Each lower corner of a 262 kg machine's cabinet needs a mount for one levelling foot and one swivel castor. Measure from the cabinet's outer corner, along its long and short sides. The foot has an M16 stud and stands at 35, 35. The castor's centre is at 152, 55; its plate is 62 mm square and 3 mm thick, with four 6.6 mm holes on a 46 mm square.

The cabinet's 3 mm floor sheet lies directly above, 90 mm over the ground. It is closed except for a 20 mm hole over the foot. The castor is 79.5 mm tall and must just clear the ground while the machine stands on its feet. On an uneven floor one corner may carry about 188 kg. Left and right corners are mirror images. We need 240 a year.

The closed floor leaves no room for nuts, so the pad itself has to carry the threads: one M16 for the foot and four M6 for the castor. It is a plain plate of mild steel, cut by laser, tapped, and easy to weld to the floor.

The height decides the thickness. With 90 mm under the floor and a 79.5 mm castor, 10 mm of plate leaves the wheel 0.5 mm off the ground. It also gives the M6 screws more than one diameter of thread.

An outline of 194 x 110 mm reaches 11 mm past the castor's plate at the end and 24 mm on each side, and spreads the 188 kg into the thin floor. All holes go right through and both faces are alike. The same pad therefore serves a left corner, or turned over a right one.

The model, in FreeCAD:

```python
"""Corner pad."""

import FreeCAD as App
import Part
from FreeCAD import Vector

PAD_L, PAD_W, PAD_T = 194, 110, 10
FOOT_IN = 35
CASTOR_AT = (152, 55)
CASTOR_HOLES = 46
Z = Vector(0, 0, 1)


def grid(x_pitch, y_pitch, centre=(0, 0)):
    """The corners of a rectangle; a pitch of 0 gives a pair."""
    return [(centre[0] + i * x_pitch / 2, centre[1] + j * y_pitch / 2) for i in ((-1, 1) if x_pitch else (0,)) for j in ((-1, 1) if y_pitch else (0,))]


def on_z(points, z):
    return [(a, b, z) for a, b in points]


def drill(shape, d, points, depth, way=-Z):
    return shape.cut([Part.makeCylinder(d / 2, depth, Vector(*p), way) for p in points])


pad = Part.makeBox(PAD_L, PAD_W, PAD_T)
pad = drill(pad, 16, [(FOOT_IN, FOOT_IN, PAD_T)], PAD_T)
pad = drill(pad, 6, on_z(grid(CASTOR_HOLES, CASTOR_HOLES, CASTOR_AT), PAD_T), PAD_T)

result = pad
Part.show(result)
```
